- Task: joins a servo motor to the back of a reducer and closes its grease space.
- Datum: axis, and the machined land it bolts to (z = 0, motor at +z).
- Land: 218 in diameter, cut flat 102 above the axis; eight M8 threads on radius 97, first at 22.5°. The column's top plate is 103.5 above the axis.
- Reducer: its 179 pilot stands 10 out of the land, with a sealing ring at z = 5.5. Its gears turn within radius 72 and reach z = 21.
- Motor: face at z = 81, so that its gear meshes; flange 130 square; pilot 110 by 6, with a 2.5 mm O-ring round it; four M8 on a 145 circle at 45°.
- A 40 mm gear hub passes through and needs a 40 x 62 x 7 shaft seal.
- Grease: one inlet and two outlets, reached from behind with the motor on.
- Motor: 10.4 kg, 26.5 N m peak.
- Yearly need: 60.

Two pilots and a seal seat must share one axis, and the grease must stay in. That makes it a turned piece: C45, worked from both ends, blackened. Loads are small, so seals and access set the shape.

The front bore is 179.03 mm and 11 mm deep, 1 mm more than the pilot; its chamfer leads the sealing ring in. Behind it a 164 mm grease room, which ends 26 mm from the land, clears the gears by 5 mm endwise and 10 mm at the radius. Next come the 62 mm seal seat, 8 mm deep, and a 54 mm way for the hub. The motor's end has a 110.03 mm bore with a step for the O-ring.

The flange is 212 mm wide and 32 mm thick, cut flat at 101 mm to pass under the column's top. The body narrows to 170 mm, so the eight flange screws can be reached from behind. Three M10x1 grease ports lie on radius 76, at both sides and the top, where their plugs clear the motor's square flange.

The part in OpenSCAD (millimetres):

```openscad
// Motor adapter.

$fn = 96;
EPS = 0.01;

// Points evenly spaced on a bolt circle.
function circle(r, count, start = 0) = polar(r, [for (k = [0 : count - 1]) start + 360 * k / count]);
function polar(r, angles) = [for (a = angles) [r * cos(a), r * sin(a)]];
function reverse(points) = [for (i = [len(points) - 1 : -1 : 0]) points[i]];

PITCH = 1.25;     // M8, ISO metric coarse
TAP_DRILL = 6.8;  // M8
CLEAR = 9;        // M8, ISO 273 medium
LEAD = 0.5;       // lead-in of dowel holes and small seats
BIG_LEAD = 1;     // lead-in of pilots and bores
RV_PILOT = 179;
RV_BOLT_R = 97;
SEAT_BORE = RV_PILOT + 0.03;  // H7
ADAPTER_D = 212;
ADAPTER_FLAT = 101;
ADAPTER_FLANGE = 32;
ADAPTER_BODY = 170;
ADAPTER_L = 81;
ADAPTER_PILOT_L = 11;
GREASE_ROOM = 164;
GREASE_ROOM_L = 26;
ADAPTER_WEB = 44;
ADAPTER_WAY = 54;
ADAPTER_HOLLOW = 100;
ADAPTER_SCREWS = circle(RV_BOLT_R, 8, 22.5);
GREASE_PORTS = polar(76, [0, 90, 180]);  // one inlet, two outlets, M10x1
PORT_DRILL = 9;
PORT_TAP = 12;
SEAL_OD = 62;
SEAL_SEAT = 8;
MOTOR_PILOT = 110;
MOTOR_PILOT_L = 6;
MOTOR_SCREWS = circle(145 / 2, 4, 45);
MOTOR_TAP = 18;
RING_STEP = 3.3;
RING_STEP_L = 1.9;

// Holes that go down from the height z.
module holes(points, z, d, depth) {
    for (p = points)
        translate([p[0], p[1], z - depth])
            cylinder(d = d, h = depth + EPS);
}

// Outside, and the bores from the reducer's end and from the motor's end.
module adapter_section() {
    flange = ADAPTER_D / 2;
    body = ADAPTER_BODY / 2;
    pilot = SEAT_BORE / 2;
    motor = (MOTOR_PILOT + 0.03) / 2;
    step = MOTOR_PILOT / 2 + RING_STEP;

    outside = [
        [flange - BIG_LEAD, 0],
        [flange, BIG_LEAD],
        [flange, ADAPTER_FLANGE - BIG_LEAD],
        [flange - BIG_LEAD, ADAPTER_FLANGE],
        [body, ADAPTER_FLANGE],
        [body, ADAPTER_L - BIG_LEAD],
        [body - BIG_LEAD, ADAPTER_L]
    ];
    front = [
        [pilot + BIG_LEAD, 0],
        [pilot, 2 * BIG_LEAD],
        [pilot, ADAPTER_PILOT_L],
        [GREASE_ROOM / 2, ADAPTER_PILOT_L],
        [GREASE_ROOM / 2, GREASE_ROOM_L],
        [SEAL_OD / 2 + LEAD, GREASE_ROOM_L],
        [SEAL_OD / 2, GREASE_ROOM_L + 2 * LEAD],
        [SEAL_OD / 2, GREASE_ROOM_L + SEAL_SEAT],
        [ADAPTER_WAY / 2, GREASE_ROOM_L + SEAL_SEAT],
        [ADAPTER_WAY / 2, ADAPTER_WEB]
    ];
    back = [
        [step, ADAPTER_L],
        [step, ADAPTER_L - RING_STEP_L],
        [motor + 0.3, ADAPTER_L - RING_STEP_L],
        [motor, ADAPTER_L - RING_STEP_L - 0.3],
        [motor, ADAPTER_L - MOTOR_PILOT_L - 1],
        [ADAPTER_HOLLOW / 2, ADAPTER_L - MOTOR_PILOT_L - 1],
        [ADAPTER_HOLLOW / 2, ADAPTER_WEB]
    ];
    polygon(concat(outside, back, reverse(front)));
}

module adapter() {
    difference() {
        rotate_extrude($fn = 360) adapter_section();
        // passes under the column's top
        translate([-ADAPTER_D / 2, ADAPTER_FLAT, -EPS])
            cube([ADAPTER_D, ADAPTER_D, ADAPTER_L + 2 * EPS]);
        holes(ADAPTER_SCREWS, ADAPTER_FLANGE, CLEAR, ADAPTER_FLANGE + EPS);
        holes(MOTOR_SCREWS, ADAPTER_L, 8, MOTOR_TAP);
        holes(MOTOR_SCREWS, ADAPTER_L, TAP_DRILL, MOTOR_TAP + 3 * PITCH);
        holes(GREASE_PORTS, ADAPTER_L, 10, PORT_TAP);
        holes(GREASE_PORTS, ADAPTER_L, PORT_DRILL, ADAPTER_L - GREASE_ROOM_L + EPS);
    }
}

adapter();
```
